The top of a flying light point closes over four upward-facing lamps, spreads their light and tells the crew which way is ahead (-y). It snaps into a shell whose top edge is z = 0: outside radius 26 mm, mouth radius 24.7 with a ledge 0.8 mm thick, and inner shelves reaching in to radius 22.9 that leave gaps 8.6 mm wide at 45°, 135° and 315°, 13.6 mm at 225° and 19 mm at ±y. Electronics under it rise to z = 3 within 23.5 mm of the axis. The transport case leaves 35 mm above the edge. We need 5,000 a year, as light as possible, for indoor use at 5 to 45 °C.

Low weight and soft light point to milky polypropylene, injection moulded at 0.8 mm and thickened to 1.1 mm at the crown. The shape is a closed dome, 26 mm in radius and 19 mm high, which clears the electronics and stays well within the height allowed.

Four hooks reach 2.8 mm down through the gaps and catch 0.4 mm under the ledge, with 0.15 mm of end play so that they snap fully home. Three are 8 mm wide. The one at 225° is 13 mm wide and does not enter the 8.6 mm gaps, so the cap cannot go in turned.

That makes a heading mark reliable: an arrow raised 0.2 mm on the crown, pointing to -y. Whether fingers find it in the dark is to be tested. The hooks are undercuts, and four slides in the mould form them.

CAD program (CadQuery, mm):

```python
"""Cap."""

import cadquery as cq

WALL = 0.8
SHELL_MOUTH_R = 24.7
CATCH, CATCH_PLAY = 0.4, 0.15  # depth and end play of the snaps
CAP_SIDE = ((26, 0), (25.2, 2.6), (23, 7), (18, 13), (10, 17.6), (0, 19))
CROWN = 1.1  # wall under the gate
ARROW, ARROW_H = ((-2.8, -4.5), (2.8, -4.5), (0, -10.5)), 0.2
HOOK_W, HOOK_L = 8, 2.8
CAP_HOOKS = ((45, HOOK_W), (135, HOOK_W), (225, 13), (315, HOOK_W))  # angle and width; the wide one does not pass the other hooks' gaps, so that the arrow points ahead
PLAY = 0.1


def sector(points, width):
    """A section turned about z, between two parallel sides a width apart, centred on +x."""
    ring = cq.Workplane("XZ").polyline(points).close().revolve(60, (0, 0), (0, 1)).rotate((0, 0, 0), (0, 0, 1), -30)
    return ring.intersect(cq.Workplane("XY").box(50, width, 100, centered=(False, True, True)))


def closed_side(side):
    """The side of a shell that closes level on its axis."""
    return cq.Workplane("XZ").spline(side, tangents=((-0.03, 1), (-1, 0)))


def inward(line, steps=16, end_wall=WALL):
    """Points one wall inside a shell's side."""
    points = []
    for k in range(steps + 1):
        t = k / steps
        wall = WALL + (end_wall - WALL) * t ** 4 * (5 - 4 * t)
        point, tangent = line.positionAt(t), line.tangentAt(t)
        points.append((point.x - wall * tangent.z, point.z + wall * tangent.x))
    return points


def bowl_section(side):
    """The wall of a closed shell whose rim lies on z = 0."""
    outer = closed_side(side)
    line = outer.val()
    start = line.tangentAt(0)
    inner = [(side[0][0] - WALL / abs(start.z), 0), *inward(line, end_wall=CROWN)[1:-1], (0, side[-1][1] - CROWN)]
    return (
        outer.lineTo(*inner[-1])
        .spline(inner[::-1], tangents=((1, 0), (-start.x, -start.z)))
        .close()
    )


def turned_body(side):
    """The solid inside a shell's side, closed flat at z = 0."""
    return closed_side(side).lineTo(0, 0).close().revolve(360, (0, 0), (0, 1))


CAP_HOOK_R = SHELL_MOUTH_R - PLAY

r, ledge = CAP_HOOK_R, -WALL - CATCH_PLAY
hook = [(r - WALL, -HOOK_L), (r, -HOOK_L), (r + PLAY + CATCH, ledge - 0.4), (r + PLAY + CATCH, ledge), (r, ledge), (r, 0),
        (r + 0.9, 0), (r - 0.2, 3.2), (r - WALL - 0.1, 4.8)]
body = turned_body(CAP_SIDE)
skin = body.translate((0, 0, ARROW_H)).cut(body.translate((0, 0, -WALL / 2)))
arrow = cq.Workplane("XY").workplane(offset=CAP_SIDE[-1][1] - 5).polyline(ARROW).close().extrude(6).intersect(skin)

cap = bowl_section(CAP_SIDE).revolve(360, (0, 0), (0, 1))
for angle, width in CAP_HOOKS:
    cap = cap.union(sector(hook, width).rotate((0, 0, 0), (0, 0, 1), angle))
cap = cap.union(arrow)  # shows the heading

result = cap
```
